A small crank moves a cutting knife up and down, 25 mm per stroke, at 6,000 rpm. Lengths are from the middle plane of the connecting rod, along the shaft.

- A separate hardened crank pin, 12 mm in diameter, is to be held 12.5 mm off the axis. Its shoulder stands at 7 mm.
- Two ball bearings 6002, 15 x 32 x 9 mm, start at 22 and 106 mm.
- A timing pulley, bore 15 mm, lies from 141 to 169 mm. Its M5 grub screw is at 164.5 mm.
- Pin, rod end and rod bearing weigh about 80 g; another 135 g go up and down. Balance the first fully and the second by half.
- Peak force at the pin: 730 N. Peak torque: 6.9 N m. The belt pulls with up to 600 N at 150 mm.
- 150 a year are needed.

The shaft is carried on one side only, so the pin overhangs the first bearing by 26.5 mm. That bends the 15 mm journal with 730 N x 26.5 mm, or 58 MPa. At the other end the belt pulls 40 mm outside the second bearing, and 600 N x 40 mm makes 72 MPa. 42CrMo4 takes both for a long life.

Balance sets the web. I need 80 + 135/2 = about 150 g at 12.5 mm. A disc 65 mm across and 14 mm thick, cut away on the pin's side down to a 24 mm tongue, gives that. The tongue leaves 6 mm of steel round the pin.

The pin's seat is a reamed 12 mm hole, 10 mm deep, so the pin can be hardened and ground by itself. Next to the web a small step, 19 mm across, touches only the bearing's inner ring.

The journal stays 15 mm to the end at 169 mm, with a flat 1 mm deep for the grub screw. It is turned last, between chuck and centre.

CAD program (CadQuery, mm):

```python
"""Crankshaft."""

import cadquery as cq

BEARING_6002 = (15, 32, 9)
BEARING_6201 = (12, 32, 10)
CRANK_R = 12.5
CRANK_WEB = 65
CRANK_WEB_Y = (7, 21)
CRANK_TONGUE = 24
CRANK_PIN_DEPTH = 9
QUILL_Y = (22, 123)
MOTOR_PLATE_Y = (59, 75)
PULLEY_LENGTH = 28
PULLEY_SCREW = 23.5
PULLEY_FLAT = 1
FLAT_W = 12.7
PIVOT_Y = (MOTOR_PLATE_Y[1], QUILL_Y[1])
PULLEY_Y = tuple(y + 18 for y in PIVOT_Y)

PIN_R = BEARING_6201[0] / 2
WEB_R = CRANK_WEB / 2
TONGUE_R = CRANK_TONGUE / 2
WEB_FILLET = 7

# leaves a tongue for the pin, and the other half as the counterweight
crank = (
    cq.Workplane("XY", origin=(0, 0, CRANK_WEB_Y[0]))
    .moveTo(0, -WEB_R)
    .threePointArc((WEB_R, 0), (0, WEB_R))
    .lineTo(0, TONGUE_R + WEB_FILLET)
    .tangentArcPoint((-WEB_FILLET, TONGUE_R), relative=False)
    .lineTo(-CRANK_R, TONGUE_R)
    .tangentArcPoint((-CRANK_R, -TONGUE_R), relative=False)
    .lineTo(-WEB_FILLET, -TONGUE_R)
    .tangentArcPoint((0, -TONGUE_R - WEB_FILLET), relative=False)
    .close()
    .extrude(CRANK_WEB_Y[1] - CRANK_WEB_Y[0])
)

crank = (
    crank
    .faces(">Z").workplane().circle(10.5).extrude(QUILL_Y[0] - 0.5 - CRANK_WEB_Y[1])
    .faces(">Z").workplane().circle(9.5).extrude(0.5)
    .faces(">Z").workplane().circle(BEARING_6002[0] / 2).extrude(PULLEY_Y[1] + PULLEY_LENGTH - QUILL_Y[0])
    .faces(">Z").edges().chamfer(1)
)

pin_hole = (
    cq.Workplane("XY", origin=(-CRANK_R, 0, CRANK_WEB_Y[0]))
    .circle(PIN_R)
    .extrude(CRANK_PIN_DEPTH + 1)
)
crank = (
    crank.cut(pin_hole)
    .faces("<Z").edges(cq.selectors.RadiusNthSelector(0)).chamfer(0.3)
)

pulley_flat = (
    cq.Workplane("XY", origin=(BEARING_6002[0] / 2 - PULLEY_FLAT, 0, PULLEY_Y[1] + PULLEY_SCREW))
    .box(BEARING_6002[0], 2 * BEARING_6002[0], FLAT_W, centered=(False, True, True))
)

result = crank.cut(pulley_flat)
```
